Could you do the box for the robot's controller board? It hangs on the outside of a 1.5 mm housing wall in rain and mud. Datum is the 22 mm hole where its lead comes through; the grommet there is 24 across. Four M4 nuts sit in the wall, 28 to each side and 12 above and below. The wall stops 88 above the hole. A beam passes 59 outboard, and a cover hangs 166 above; outward there is 150 free.

Inside goes an 80 x 110 board on M3 screws, 72 x 102 apart. A 22 mm key switch, which reaches 36 mm behind its panel, must be worked from below, sheltered from rain. Pressure has to equalise through an M12 breather. A separate lid with a gasket closes the front and comes off for service. We make five a year, one to each machine.

Five boxes a year don't repay a mould, and posts, groove and holes come free when the box is sintered from PA12 powder. It is 110 wide, 205 high and 66 deep, with 2.5 mm walls.

The key switch stands 44 out from the wall, clear of the lead's screws, and its 36 mm end well below the board. The lower edge is 42.5 below the lead and the top 162.5 above it, under the cover. Half the width is 55, clear of the beam.

The back is 5 thick, because a 2 mm groove for a foam seal runs round the screws and the lead and must leave 3 mm behind it. Water then can't reach the wall's openings. The lead's hole is 28, to clear the grommet. Key switch and breather both sit in the bottom wall. Corner posts of 16 mm hold M4 inserts for the lid; four 8 mm posts hold the board's M3 inserts.

The model, in FreeCAD:

```python
"""Control box. The origin is the middle of its back, 60 above the lead's hole; x points outboard, y up and z away from the wall."""

import FreeCAD as App
import Part
from FreeCAD import Vector

WALL = 2.5  # printed housings
FOAM = 2
STOP_HOLE_D = 22.5  # IEC 60947-5-1 panel hole
CONTROL_BOX = (110, 205, 66)
CONTROL_BOARD = (80, 110)
CONTROL_BOARD_AT = (0, 22)
CONTROL_BOARD_Z = 9
UP = Vector(0, 0, 1)
DOWN = Vector(0, 0, -1)
AFT = Vector(0, 1, 0)
CLEAR = {3: 3.4, 4: 4.5, 5: 5.5, 6: 6.6, 8: 9}


def grid(xs, ys, zs):
    return [Vector(x, y, z) for x in xs for y in ys for z in zs]


def pair(half, middle=0):
    return (middle - half, middle + half)


def drill(at, way, d, depth):
    """The cylinders that cut a row of holes."""
    return [Part.makeCylinder(d / 2, depth, p, way) for p in at]


def rounded(width, height, radius):
    x, y = width / 2 - radius, height / 2 - radius
    centres = [(x, y), (-x, y), (-x, -y), (x, -y)]
    arcs = [Part.makeCircle(radius, Vector(cx, cy, 0), UP, 90 * i, 90 * i + 90) for i, (cx, cy) in enumerate(centres)]
    edges = []
    for arc, following in zip(arcs, arcs[1:] + arcs[:1]):
        edges += [arc, Part.makeLine(arc.Vertexes[-1].Point, following.Vertexes[0].Point)]
    return Part.Face(Part.Wire(edges))


def round_bar(d, z0, z1, at):
    """A cylinder from z0 to z1."""
    return Part.makeCylinder(d / 2, z1 - z0, Vector(at.x, at.y, z0))


def board_holes(size, inset=4):
    return grid(pair(size[0] / 2 - inset), pair(size[1] / 2 - inset), [0])


CONTROL_LEAD, CONTROL_SEAL, CONTROL_SEAL_W = Vector(0, -60, 0), (82, 50), 4
CONTROL_SCREWS = grid(pair(28), pair(12, CONTROL_LEAD.y), [2 * WALL])
CONTROL_LID_INSERTS = [p + Vector(0, 0, CONTROL_BOX[2]) for p in board_holes(CONTROL_BOX, 10)]
CONTROL_BOARD_INSERTS = [p + Vector(*CONTROL_BOARD_AT, CONTROL_BOARD_Z) for p in board_holes(CONTROL_BOARD)]
KEY_SEAT = Vector(0, -CONTROL_BOX[1] / 2, 44)
SOUND_HOLE = Vector(-24, -CONTROL_BOX[1] / 2, 20)


def seal_groove(grow):
    """The frame that seals the control box to the housing, round its screws and its lead."""
    width, length = CONTROL_SEAL
    outer = rounded(width + 2 * grow, length + 2 * grow, 8 + grow).extrude(UP * FOAM)
    inner = rounded(width - 2 * (CONTROL_SEAL_W + grow), length - 2 * (CONTROL_SEAL_W + grow),
                    8 - CONTROL_SEAL_W - grow).extrude(UP * FOAM)
    return outer.cut(inner).translated(CONTROL_LEAD)


def make_control_box():
    width, length, height = CONTROL_BOX
    box = rounded(width, length, 12).extrude(UP * height)
    cavity = rounded(width - 2 * WALL, length - 2 * WALL, 12 - WALL).extrude(UP * height)
    box = box.cut(cavity.translated(Vector(0, 0, 2 * WALL)))

    posts = [round_bar(16, WALL, height, p) for p in CONTROL_LID_INSERTS]
    posts += [round_bar(8, WALL, p.z, p) for p in CONTROL_BOARD_INSERTS]
    box = box.fuse(posts).removeSplitter()

    box = box.cut(seal_groove(0.3))
    holes = drill(CONTROL_LID_INSERTS, DOWN, 5, 12)
    holes += drill(CONTROL_BOARD_INSERTS, DOWN, 4, 6)
    holes += drill(CONTROL_SCREWS, DOWN, CLEAR[4], 2 * WALL)
    holes += drill([SOUND_HOLE], AFT, 12.3, WALL)
    holes += drill([CONTROL_LEAD], UP, 28, 2 * WALL)
    holes += drill([KEY_SEAT], AFT, STOP_HOLE_D, WALL)
    return box.cut(holes).removeSplitter()


result = make_control_box()
Part.show(result)
```
